A turning screw has to push and pull an actuator's rod through this nut. Datum: the nut's rear face, on the axis.
- Screw: Tr4x1, stainless steel, greased, up to 1,800 rpm at 10% duty.
- Load 32 N running and 40 N peak, plus 4 N of seal drag; 100 N at a jam; torque up to 37 mN m.
- Tube round it: 10 mm between flats, 9.2 mm between side rails, corner radii 0.3 mm. The rails leave the middle 4.8 mm of each side open.
- Rod: 9 mm tube, rear end at 3.9 mm, bored 7 mm for 7.5 mm. Its aluminium wall can be pressed inwards.
- At the rear stop, a coupling barrel 5.6 mm across reaches 2.8 mm into the nut.
- Contact spring on one side, 4.5 mm off the axis: 0.2 mm thick, two 0.9 mm holes 2 mm apart, 1.05 mm from the datum. It runs in the gap between the rails, on a board whose face is 5.5 mm off the axis.
- -10 to 50 °C; 50,000 a year.

Acetal slides well on greased steel and can be moulded with its thread, round a core that is unscrewed afterwards.

Length is scarce, so most of the thread lies inside the rod. A block only 3.9 mm long runs between the tube's flats and rails and takes the torque. A 7 mm plug goes on into the rod. Behind the thread, a pocket 6.1 mm across and 3 mm deep swallows the coupling. About six full turns remain, each bearing on π x 3.5 x 0.5 = 5.5 mm²: 36 N gives 1.1 MPa. Wear still needs a test.

The rod's end pushes on the block's shoulder. For pull, its wall is crimped into two notches in the plug, 0.6 mm deep, which bear at 44/3.0 = 15 MPa, or 33 MPa at a jam. The block's long edges are chamfered 0.5 mm to clear the tube's radii. Two 0.8 mm studs hold the spring, their ends formed into 1.5 mm heads.

The part in build123d (millimetres):

```python
"""Nut. Along z from its rear face: a block that runs between the tube's flats and rails, and the plug. The wiper lies on its +x side."""

import functools
import math
from build123d import *

OVERRUN = 1.2
TUBE_FRONT = 98.2
TUBE_L = 65.5
TUBE_REAR = TUBE_FRONT - TUBE_L
ROD_FRONT = 100.8
ROD_L = 59.2
ROD_REAR = ROD_FRONT - ROD_L
STEM_D = 7
PLUG_L, PLUG_PLAY = 7, 0.05  # the nut's plain plug in the rod
NOTCH_AT = 1.5
NOTCH_L = 2
NOTCH_DEPTH = 0.6
BEARING_X = TUBE_REAR
HOLDER_L = 3.8
DRIVE_L, COUPLING_L = 2.8, 6.6  # along the coupling from BEARING_X: where the screw begins, and the coupling's front end
BARREL_D = 5.6
THREAD_D, LEAD, FLANK = 4, 1, 15
CREST_GAP, THREAD_PLAY = 0.1, 0.02  # each groove is so much wider than half the lead: 0.15 on the pitch diameter
SCREW_X = BEARING_X + DRIVE_L
NUT_W, NUT_H = 9, 9.7
NUT_CORNER = 0.5  # its long edges are chamfered clear of the radii in the tube's bore
NUT_REAR = BEARING_X + HOLDER_L + OVERRUN
NUT_L = ROD_REAR - NUT_REAR
NUT_POCKET_D, NUT_POCKET_L = BARREL_D + 0.5, COUPLING_L - HOLDER_L + 0.2  # takes the coupling's barrel
WIPER_T = 0.2
WIPER_X = NUT_REAR + 0.1
STUD_D = 0.8
STUD_HEAD = 1.5
STUD_HEAD_H = 0.3
STUD_X = 0.95
STUD_PITCH = 2
LOW = (Align.CENTER, Align.CENTER, Align.MIN)


def span(x0, x1, y0, y1, mode=Mode.ADD):
    """A rectangle between its four sides, in the sketch that is open."""
    return Polygon((x0, y0), (x1, y0), (x1, y1), (x0, y1), align=None, mode=mode)


def turned(points):
    """A body of revolution about z, from the (diameter, z) corners of its half section."""
    with BuildPart() as body:
        with BuildSketch(Plane.XZ):
            Polygon(*[(d / 2, z) for d, z in points], align=None)
        revolve(axis=Axis.Z)
    return body.part


def segments(d, depth):
    """What two flats of that depth take off a round of diameter d, above and below, where the rod is crimped."""
    with BuildPart() as pair:
        with BuildSketch(Plane.XY.offset(NOTCH_AT)):
            Circle(d / 2)
            Rectangle(d, d - 2 * depth, mode=Mode.SUBTRACT)
        extrude(amount=NOTCH_L)
    return pair.part


SCREW_ROOT = THREAD_D - LEAD - 2 * CREST_GAP
NUT_BORE, NUT_ROOT = THREAD_D - LEAD, THREAD_D + 2 * CREST_GAP


def groove_width(d, inside=False):
    """The width of the screw's groove, or the nut's, at diameter d."""
    beyond = (d - THREAD_D + LEAD / 2) * math.tan(math.radians(FLANK))
    return LEAD / 2 + THREAD_PLAY + (-beyond if inside else beyond)


@functools.cache
def groove_turn(inside):
    """One turn, from z = 0 on the x axis."""
    root, mouth = (NUT_ROOT, NUT_BORE - 0.2) if inside else (SCREW_ROOT, THREAD_D + 0.2)
    with BuildPart() as groove:
        with BuildLine() as path:
            Helix(LEAD, LEAD, (THREAD_D - LEAD / 2) / 2)
        with BuildSketch(Plane.XZ):
            Polygon(*[(d / 2, side * groove_width(d, inside) / 2) for d, side in ((root, -1), (mouth, -1), (mouth, 1), (root, 1))], align=None)
        sweep(path=path.line, is_frenet=True)
    return groove.part


def nut_pocket():
    return turned([(0, 0), (NUT_POCKET_D + 0.1, 0), (NUT_POCKET_D, NUT_POCKET_L - 0.2), (NUT_POCKET_D - 0.4, NUT_POCKET_L), (0, NUT_POCKET_L)])


threaded = True
staked = True

end, plug = NUT_L + PLUG_L, STEM_D - PLUG_PLAY
studs = [(NUT_W / 2, y, WIPER_X - NUT_REAR + STUD_X) for y in (-STUD_PITCH / 2, STUD_PITCH / 2)]
with BuildPart() as nut:
    with BuildSketch(Plane.YZ) as side:
        span(-NUT_H / 2, NUT_H / 2, 0, NUT_L)
        chamfer(side.vertices(), 0.3)
    extrude(amount=NUT_W / 2, both=True, taper=0.5)
    with BuildSketch():
        with GridLocations(NUT_W, NUT_H, 2, 2):
            RegularPolygon(NUT_CORNER, 4)
    extrude(amount=NUT_L, mode=Mode.SUBTRACT)
    add(turned([(0, NUT_L - 0.5), (plug, NUT_L - 0.5), (plug, end - 0.5), (plug - 0.6, end), (0, end)]))
    with Locations((0, 0, NUT_L)):
        add(segments(STEM_D, NOTCH_DEPTH), mode=Mode.SUBTRACT)
    add(nut_pocket(), mode=Mode.SUBTRACT)
    if threaded:
        # The thread is countersunk at both ends, and its grooves face the screw's crests
        sink = NUT_ROOT + 0.2
        add(turned([(0, NUT_POCKET_L), (sink, NUT_POCKET_L), (NUT_BORE, NUT_POCKET_L + LEAD), (NUT_BORE, end - LEAD), (sink, end), (0, end)]), mode=Mode.SUBTRACT)
        phase = (SCREW_X + LEAD / 2 - NUT_REAR) % LEAD
        with Locations(*[(0, 0, phase + z) for z in range(math.floor(NUT_POCKET_L) - 2 * LEAD, math.ceil(end) + 1, LEAD)]):
            add(groove_turn(True), mode=Mode.SUBTRACT)
    with Locations(*[Plane(at, z_dir=(1, 0, 0)) for at in studs]):
        if staked:
            add(turned([(0, 0), (STUD_D, 0), (STUD_D, WIPER_T), (STUD_HEAD, WIPER_T), (STUD_HEAD, WIPER_T + STUD_HEAD_H), (0, WIPER_T + STUD_HEAD_H)]))
        else:
            Cylinder(STUD_D / 2, WIPER_T + STUD_HEAD_H * (STUD_HEAD / STUD_D) ** 2, align=LOW)

result = nut.part
```
